This is the sloping top of an operator's console. It carries an emergency stop with a 40 mm head, six push buttons with 28 mm caps, and a display of 100 x 36 mm. Each has one 22 mm threaded neck and a nut 26 mm across flats behind the panel. One push button belongs to a two-hand control and must be the nearest to the operator. The console's opening is 250 mm long down the slope, over its 2 mm front wall, and 240 mm wide over its side walls. Inside, two ledges carry M4 threads at the corners of a rectangle 190 mm along the slope by 216 mm across, centred on the opening. The ledges cover the outer 22 mm of each side. The hall is dry and dusty; 20 panels a year.

Everything mounts on 22 mm necks, so the panel is a flat sheet with eight 22.3 mm holes. I use 2 mm S235, cut by laser; there is nothing to fold, because the ledges hold it along both sides. It measures 248 x 240 mm, which leaves 1 mm at each end of the opening for errors in the welded console; at the front, the panel laps the wall by 1.1 mm. At 244 mm, slots of 3 mm at the top and 0.9 mm at the front wall would let the hall's dust fall onto the contacts. Two self-adhesive foam strips come with the panel and seal what gap is left. One, 5 mm thick, is stuck inside the top end of the opening, and one, 3 mm thick, inside the front wall, before the panel goes on. They run from side wall to side wall and stand 1 mm above the ledges, so the panel presses on the inner 4 mm of the top strip and on the whole of the front one. The buttons stand in one row down the slope, 31 mm apart. A 26 mm nut is 30 mm over its corners, so neighbours just clear each other, and 8.7 mm of steel stays between the holes. The two-hand button is the last in the row, 21.5 mm from the front edge. The emergency stop is at the far end, 39.5 mm from the next button, so its wide head stays free. The display sits beside the row. Four 4.5 mm holes take the M4 screws. The sheet is tumbled and painted.

CAD program (build123d, mm):

```python
"""Console panel."""

import math
from collections import namedtuple
from build123d import *

Fold = namedtuple("Fold", "line t radius width")  # sheet that lies left of a line in XY, centred on z = 0
SIDES = (-1, 1)
CLEAR = {3: 3.4, 4: 4.5, 5: 5.5, 6: 6.6, 8: 9, 10: 11, 12: 13.5, 16: 18}
PANEL_HOLE = 22.3  # IEC 60947-5-1


def sin(a):
    return math.sin(math.radians(a))


def cos(a):
    return math.cos(math.radians(a))


def polar(r, a, centre=(0, 0)):
    return centre[0] + r * cos(a), centre[1] + r * sin(a)


def corners(dx, dy, centre=(0, 0)):
    return [(centre[0] + i * dx / 2, centre[1] + j * dy / 2) for i in SIDES for j in SIDES]


def row(count, pitch):
    return [(k - (count - 1) / 2) * pitch for k in range(count)]


DESK_W = 240
DESK_L = 250
DESK_H = 82
DESK_SLOPE = 20
DESK_T = 2
DESK_NOSE = polar(DESK_L, -DESK_SLOPE)
DESK = Fold([(1, -DESK_H), (DESK_NOSE[0], DESK_NOSE[1] - DESK_H), DESK_NOSE], DESK_T, 2, DESK_W - 2 * DESK_T)
DESK_LEDGE = (210, 20, 6)
DESK_SCREWS = corners(190, DESK.width - DESK_LEDGE[1])
BUTTON_Y, STOP_BUTTON_X, BUTTON_XS = 30, -92, [25 + x for x in row(6, 31)]
DISPLAY_AT = (-5, -55)
PANEL_UNITS = [*((x, BUTTON_Y) for x in (STOP_BUTTON_X, *BUTTON_XS)), DISPLAY_AT]


def pierce(d, points):
    """Round holes in a sketch."""
    with Locations(*points):
        Circle(d / 2, mode=Mode.SUBTRACT)


with BuildPart() as panel:
    with BuildSketch():
        RectangleRounded(DESK_L - 2, DESK_W, 2)  # laps the front wall, and presses on a foam strip at each end
        pierce(PANEL_HOLE, PANEL_UNITS)
        pierce(CLEAR[4], DESK_SCREWS)
    extrude(amount=DESK_T)

result = panel.part
```
